A robot of about 2.2 t stands on a welded pedestal, and this part joins the two; 400 are needed a year. Take the robot's upright axis as centre and the joint face as z = 0. The robot's foot brings eight M24 screws of class 12.9 on a 728 mm circle, 7.5° either side of each diagonal, which reach 32 mm below the face, and two 20 mm dowels on the same circle at 45° and 225°, which reach 25 mm below it. Underneath, four square legs of 100 mm with 6 mm walls are welded on at x = ±250, y = ±330. Between them four 6 mm panels are welded on too, with their inner faces at x = ±270 and y = ±350. A 500 mm round hatch must drop through the middle. The robot tips with up to about 25 kN m, and an exchanged robot must return to the same place.

The part must hold threads and dowels around a large opening, and be weldable. A single S235 plate does this: flame-cut and tapped right through, then, once legs and panels are welded on, skimmed flat to 34.6 mm where the robot stands, and reamed. Tapped later, four of the holes would run into the legs' walls; skimmed or reamed earlier, the plate would be pulled out of true by the welds. The seams must stop 10 mm short of each tapped hole: a leg's wall crosses four of them, and the other four begin 0.8 mm outside a panel, so that weld metal would run into their threads.

The thickness follows from the screws. Four of them stand partly over a leg's wall, so their tips must end inside the plate; 34.6 mm leaves the tips 2.6 mm short of its underside. Tipping pulls the worst screw with 4 x 25 / (8 x 0.728) = 17 kN. Tightening loads the thread far more: a 12.9 screw of this size, drawn up fully, pulls with about 310 kN. Less the screw's chamfered tip, 30 mm of thread bear, with at least 1650 mm² in shear; at 0.6 x 360 = 216 N/mm² they strip at 356 kN. So the thread holds, with about 15% in hand.

The window is 530 mm, 15 mm clear of the hatch all round, and ends 5 mm short of the panels at x = ±270. At its ends the plate is 604 mm wide, just over the legs. Its long sides bulge to 652 mm, because the screws at x = 289 would otherwise have almost no steel outside them; now they have 24 mm. The dowel holes are blind, 27 mm deep.

The model, in CadQuery:

```python
"""Pedestal top."""

import math
import cadquery as cq


def polar(radius, angle):
    return radius * math.cos(math.radians(angle)), radius * math.sin(math.radians(angle))


def mirrored(half):
    """An outline from its upper half."""
    return half + [(x, -y) for x, y in half[::-1]]


TOP = mirrored([(326, 215), (302, 382), (-302, 382), (-326, 215)])
TOP_THICK = 34.6
TOP_WINDOW = 530
BASE_PAD_AT = 364
BASE_PADS = [polar(BASE_PAD_AT, 45 + 90 * k + a) for k in range(4) for a in (-7.5, 0, 7.5)]
BASE_SCREWS = [p for k, p in enumerate(BASE_PADS) if k % 3 != 1]
BASE_SCREW_D = 24
BASE_DOWELS = BASE_PADS[1::6]  # a robot that is exchanged keeps its taught points
BASE_DOWEL_D, BASE_DOWEL_LENGTH = 20, 50


def reamed(d, depth):
    """Blind holes for dowels."""
    return (
        cq.Workplane("XZ")
        .polyline([(0, 0), (d / 2, 0), (d / 2, -depth), (0, -depth - d / 2 * math.tan(math.radians(31)))])
        .close()
        .revolve(360, (0, 0, 0), (0, 1, 0))
    )


part = cq.Workplane("XY").polyline(TOP).close().extrude(-TOP_THICK)
part = part.edges("|Z").filter(lambda e: abs(e.Center().y) < 300).fillet(200)
part = part.edges("|Z").filter(lambda e: abs(e.Center().y) > 381).fillet(14)

part = part.faces(">Z").workplane(origin=(0, 0, 0)).hole(TOP_WINDOW)
part = part.faces(">Z").workplane(origin=(0, 0, 0)).pushPoints(BASE_SCREWS).hole(BASE_SCREW_D)

dowel_hole = reamed(BASE_DOWEL_D, BASE_DOWEL_LENGTH / 2 + 2)
for x, y in BASE_DOWELS:
    part = part.cut(dowel_hole.translate((x, y, 0)))

result = part
```
